This block closes the rear end of a linear module's base and holds the ball screw's fixed bearings, a pair 28 mm in diameter and 16 mm long. From the base's end face and underside, the screw axis is 31 mm up and the pair starts 11 mm inside the base; M4 threads lie at ±62.5/40 and ±57/8 (across/height), 4 mm pins at ±45/6, M5 buffer studs at ±40/38, a cover rests 71 mm up, with screw ports that hang down to 63.3 mm between 9.3 and 16.7 mm either side of the middle and skirts that hang down to 61.5 mm between 53 and 55 mm, and a belt case bolts on 12 mm behind at ±22/11 and ±22/51. The carriage has a pocket 49 mm wide and 15 mm deep, open below and with its roof 51.5 mm up, that may pass over the bearings, while a 72 mm wide motor plate below can rise to 2.75 mm. Thrust is 1,015 N either way, a buffer hit 3.5 kN and the belt's pull 130 N; 1,000 a year.

Putting the bearings behind the base would lengthen the module, so they sit mostly in a boss that reaches 14 mm into it. At 44 x 34 mm the boss fits the carriage's pocket and leaves 3 mm of metal above and below the 28 mm bore.

The block is milled from 6061-T6 bar and the plate is 12 mm thick. The pair rests on a shoulder with a 23.5 mm opening. Its seat is 17 mm deep, which leaves 1 mm for the nose of a clamping ring. A 44 mm recess, 6 mm deep, takes that ring's flange.

A buffer hit acts 38 mm up, close to the upper pair of M4 screws, and puts up to 3,500 / 2 = 1,750 N on each of them. Two reamed dowel holes keep the block's position once the nut has centred it.

The foot is arched to 4.5 mm over the middle, so the motor plate can rise under it. Inside corners suit a 13 mm cutter.

The part in FreeCAD (millimetres):

```python
"""Rear block."""

import math
import FreeCAD as App
import Part
from FreeCAD import Vector


class Holes:
    def __init__(self, at, way, d, depth, tapped=False, sink=None, run_out=3):  # run_out: pitches of core hole under a thread
        self.at, self.way, self.d, self.depth = at, way, d, depth
        self.tapped, self.sink, self.run_out = tapped, sink, run_out


BACK = Vector(1, 0, 0)
FORTH = Vector(-1, 0, 0)
SIDES = (-1, 1)
PITCH = {3: 0.5, 4: 0.7, 5: 0.8, 6: 1, 8: 1}
M4_SINK = (7.4, 4.5)


def pair(x, y, z):
    return [(x, -y, z), (x, y, z)]


def mirrored(half):
    return half + [(-y, *rest) for y, *rest in reversed(half)]


BASE_L = 639
WIDTH = 135
HALF, BEVEL_Z = WIDTH / 2, 44.5
RELIEF = 0.5
RAIL_Y = 40
AXIS_Z = 31
SCREW_TO = 628
FIXED_D = 28
RETAINER_CIRCLE = 36
ABUTMENT_D = 23.5
REAR_T, REAR_FOOT = 12, 1
BOSS_L, BOSS_W, BOSS_H, RECESS_D, RECESS_DEEP = 14, 44, 34, 44, 6
FRONT_T = 12
CORNERS = [(62.5, 40), (57, 8)]
DOWEL = (45, 6)
DOWEL_D = 4
BUMPER_Z = 38
CASE_X = BASE_L + REAR_T
TOP_Z = 74
COVER_Y = 55
COVER_T = 3
FLAT_Y = 33
SKIRT_Z = 61.5
MILL_R, LEAD_IN = 6.5, 0.5  # inside corners; chamfers at the mouths of fits
FRONT_BUMPERS = Holes(pair(0, RAIL_Y, BUMPER_Z), FORTH, 5, FRONT_T, True)
REAR_HOLES = Holes([p for c in CORNERS for p in pair(REAR_T, *c)], FORTH, 4.5, REAR_T, sink=M4_SINK)
REAR_DOWELS = Holes(pair(REAR_T, *DOWEL), FORTH, DOWEL_D, REAR_T)
REAR_BUMPERS = Holes(FRONT_BUMPERS.at, BACK, FRONT_BUMPERS.d, REAR_T, True)
RECESS = Holes([(REAR_T, 0, AXIS_Z)], FORTH, RECESS_D, RECESS_DEEP)
FIXED_SEAT = Holes([(REAR_T - RECESS_DEEP, 0, AXIS_Z)], FORTH, FIXED_D, CASE_X - RECESS_DEEP - SCREW_TO)  # housing seat 7001, H7
ABUTMENT = Holes([(SCREW_TO - BASE_L, 0, AXIS_Z)], FORTH, ABUTMENT_D, SCREW_TO - BASE_L + BOSS_L)
RETAINER_SPOTS = [(a * RETAINER_CIRCLE / 8**0.5, b * RETAINER_CIRCLE / 8**0.5) for a in SIDES for b in SIDES]
RETAINER_TAPS = Holes([(REAR_T - RECESS_DEEP, y, AXIS_Z + z) for y, z in RETAINER_SPOTS], FORTH, 3, 8, True)
CASE_TAPS = Holes([p for s in SIDES for p in pair(REAR_T, 22, AXIS_Z + s * 20)], FORTH, 5, REAR_T, True)


def rectangle(width, low, high, radius=0):
    return mirrored([(width / 2, low, radius), (width / 2, high, radius)])


REAR_OUTLINE = mirrored([(37.5, REAR_FOOT + 3.5, MILL_R), (41, REAR_FOOT), (HALF - RELIEF, REAR_FOOT, 5), (HALF - RELIEF, BEVEL_Z), (COVER_Y + 0.3, SKIRT_Z - 0.5),
                         (52, SKIRT_Z - 0.5, MILL_R), (45, 68), (FLAT_Y, TOP_Z - COVER_T), (27, TOP_Z - COVER_T), (19, 62, MILL_R)])
BOSS_OUTLINE = rectangle(BOSS_W, AXIS_Z - BOSS_H / 2, AXIS_Z + BOSS_H / 2, 4)


def outline(corners, x):
    """A face across x, with the corners rounded where they have a radius."""
    points = [Vector(x, c[0], c[1]) for c in corners]
    edges = []
    first = last = None
    for i, (y, z, *radius) in enumerate(corners):
        start = end = points[i]
        arc = None
        if any(radius):
            r = radius[0]
            a = (points[i - 1] - points[i]).normalize()
            b = (points[(i + 1) % len(points)] - points[i]).normalize()
            half_angle = a.getAngle(b) / 2
            start = points[i] + a * (r / math.tan(half_angle))
            end = points[i] + b * (r / math.tan(half_angle))
            middle = points[i] + (a + b).normalize() * (r / math.sin(half_angle) - r)
            arc = Part.Arc(start, middle, end).toShape()
        if last is None:
            first = start
        else:
            edges.append(Part.LineSegment(last, start).toShape())
        if arc:
            edges.append(arc)
        last = end
    edges.append(Part.LineSegment(last, first).toShape())
    return Part.Face(Part.Wire(edges))


def prism(corners, start, end):
    """An outline extruded along x."""
    return outline(corners, start).extrude(Vector(end - start, 0, 0))


def drill(shape, *patterns, lead_in=0):
    for holes in patterns:
        for p in holes.at:
            mouth = Vector(*p)
            shape = shape.cut(Part.makeCylinder(holes.d / 2, holes.depth, mouth, holes.way))
            if holes.tapped:
                pitch = PITCH[holes.d]
                shape = shape.cut(Part.makeCylinder((holes.d - pitch) / 2, holes.depth + holes.run_out * pitch, mouth, holes.way))
            if holes.sink:
                shape = shape.cut(Part.makeCylinder(holes.sink[0] / 2, holes.sink[1], mouth, holes.way))
            if lead_in:
                shape = shape.cut(Part.makeCone(holes.d / 2 + lead_in, holes.d / 2 - lead_in, 2 * lead_in, mouth, holes.way))
    return shape


block = prism(REAR_OUTLINE, 0, REAR_T)
block = block.fuse(prism(BOSS_OUTLINE, -BOSS_L, 0)).removeSplitter()
block = drill(block, RECESS, ABUTMENT, REAR_HOLES, REAR_DOWELS, REAR_BUMPERS, RETAINER_TAPS, CASE_TAPS)
block = drill(block, FIXED_SEAT, lead_in=LEAD_IN)

result = block.removeSplitter()
Part.show(result)
```
